- Purpose: hold a left and a right folding arm of a small drone, each in its open or its folded position.
- Datum: midway between the two arms' upright axes, which are at x = ±23.8 mm, y = 0. The height z = 0 is the top of two posts at x = ±11.3, y = 10.
- The posts are 3.5 mm across, with 1.4 mm holes 4.3 deep for thread-forming pan head screws 1.7 x 5, whose heads are 3.2 mm across.
- Each arm's root is a barrel of 5.4 mm radius. Its grooves are 0.8 mm deep to the apex, with flanks at 35° to the surface.
- An arm must hold against 15 mN m and give way by hand below 80 mN m.
- In assembly the barrels come down over the part from above, and nobody can reach in to guide it.
- It stays loaded for the product's life, indoors or in dry weather. 400,000 are needed a year.

Both arms can share one flat piece: a bridge over the two posts with a finger at each end. I mould it in acetal, which slides well on the barrels and bears repeated bending.

Finger and bridge are 1.6 mm thick and 4.6 high. The nose stands 0.45 mm too far out, apex to apex. With a finger of 10 mm and 3.2 mm of free bridge that gives 0.45 x 2500 x 1.57 / (10³/3 + 10² x 3.2) = 2.7 N. Riding on the barrel, the finger bends 1.1 mm, which is about 7 N and 34 MPa. I estimate that an open arm lets go at about 45 mN m, and a folded one at about 25, since its barrel drags the finger out of the groove instead of into it. Both are over the 15 needed, and both are still to be tested.

The nose has 35° flanks to suit the groove and a radius of 0.8 mm. A ramp on its upper side lets the descending barrel push it back. Screw heads sit in 5.6 mm pads. Under the standing 14 MPa the acetal creeps: its modulus falls to about half within 1000 hours, and the nose then keeps only about half of its 2.7 N. An arm lets go with the finger bent about 0.9 mm, which takes 0.9 x 2.7 / 0.45 = 5.4 N when new. Creep takes about 1.35 N of that, a quarter, so a folded arm then lets go at about 19 mN m instead of 25. That is over the 15 needed, but with little to spare. So the hold needs a test after ageing, above all on a folded arm.

CAD program (build123d, mm):

```python
"""Detent spring. Two fingers on a bridge; each presses its nose with 2.7 N into a groove of an arm's barrel. The pivots lie on Y = 0"""

import math
from build123d import *

RIB_DRAFT = 0.6
SCREW_CLEAR = 1.9
HEAD_CLEAR = 3.6
PIVOT_X = 23.8
BARREL_R = 5.4
GROOVE_DEPTH = 0.8
GROOVE_FLANK = 35
SPRING_SCREW = (11.3, 10)
SPRING_PAD = 5.6
SPRING_SEAT = 1.3
SPRING_H = 4.6
FINGER_T = 1.6
FINGER_PRELOAD = 0.45
NOSE_R, NOSE_RAMP = 0.8, 1.9  # the ramp lets the barrel push the nose back as it comes down


def tan(degrees):
    return math.tan(math.radians(degrees))


def outline(corners, inset=0.0, z=0.0):
    """A closed outline through corners (x, y) or (x, y, radius), set in by inset."""
    if sum(a[0] * b[1] - a[1] * b[0] for a, b in zip(corners, corners[1:] + corners[:1])) < 0:
        corners = corners[::-1]
    points, bends = [Vector(c[0], c[1], z) for c in corners], []
    for k, corner in enumerate(corners):
        a, b = (points[k] - points[k - 1]).normalized(), (points[(k + 1) % len(points)] - points[k]).normalized()
        turn = math.atan2(a.cross(b).Z, a.dot(b))
        tip = points[k] + Vector(-a.Y - b.Y, a.X + b.X) * (inset / (1 + a.dot(b)))
        reach = max(corner[2] - inset * math.copysign(1, turn), 0.15) * math.tan(abs(turn) / 2) if len(corner) > 2 else 0
        bends.append((tip - a * reach, a, tip + b * reach, reach))
    edges = []
    for (start, way, end, reach), following in zip(bends, bends[1:] + bends[:1]):
        edges += [Edge.make_tangent_arc(start, way, end)] if reach else []
        edges.append(Edge.make_line(end, following[0]))
    return Wire(edges)


def tiers(corners, levels):
    """A solid ruled through one outline at several (z, inset)."""
    return Solid.make_loft([outline(corners, inset, z) for z, inset in levels], ruled=True)


def prism(corners, z0, z1, draft=0.0, inset=0.0):
    """An outline from z0 to z1; with draft it narrows toward z1."""
    if not draft:
        return Solid.extrude(Face(outline(corners, inset, z0)), (0, 0, z1 - z0))
    return tiers(corners, [(z0, inset), (z1, inset + abs(z1 - z0) * tan(draft))])


def along_y(corners, y0=-200, y1=200, inset=0.0):
    """An (x, z) outline drawn along Y."""
    return Plane.XZ * prism(corners, -y0, -y1, inset=inset)


def peg(at, d, z0, z1, draft=0.0):
    """A round post, d across at z0; with draft it narrows toward z1."""
    base, high = Plane((at[0], at[1], z0), z_dir=(0, 0, z1 - z0)), abs(z1 - z0)
    return Solid.make_cone(d / 2, d / 2 - high * tan(draft), high, base) if draft else Solid.make_cylinder(d / 2, high, base)


def both(*solids):
    """Features of the left side, and their mirror images."""
    return [s for solid in solids for s in (solid, solid.mirror(Plane.YZ))]


def pair(at):
    return [(at[0], at[1]), (-at[0], at[1])]


apex = PIVOT_X - BARREL_R + GROOVE_DEPTH + FINGER_PRELOAD
face, y = PIVOT_X - BARREL_R - 0.3, SPRING_SCREW[1]
foot = (apex - face) / tan(GROOVE_FLANK)
half = [(face, y + FINGER_T / 2, 2.6), (face, foot), (apex, 0, NOSE_R), (face, -foot), (face - FINGER_T, -foot / 2, 0.4), (face - FINGER_T, y - FINGER_T / 2, 1)]
ramp = along_y([(face, SPRING_H), (apex, SPRING_H - NOSE_RAMP), (apex + 1, SPRING_H - NOSE_RAMP), (apex + 1, SPRING_H + 1), (face, SPRING_H + 1)], -2 * foot, 2 * foot)
with BuildPart() as spring:
    add(prism(half + [(-c[0], *c[1:]) for c in half[::-1]], 0, SPRING_H, RIB_DRAFT))
    add([peg(at, SPRING_PAD, 0, SPRING_H, RIB_DRAFT) for at in pair(SPRING_SCREW)])
    add(both(ramp), mode=Mode.SUBTRACT)
    add([hole for at in pair(SPRING_SCREW) for hole in (peg(at, SCREW_CLEAR, -1, 5), peg(at, HEAD_CLEAR, SPRING_SEAT, SPRING_H + 1, -RIB_DRAFT))], mode=Mode.SUBTRACT)

result = spring.part
```
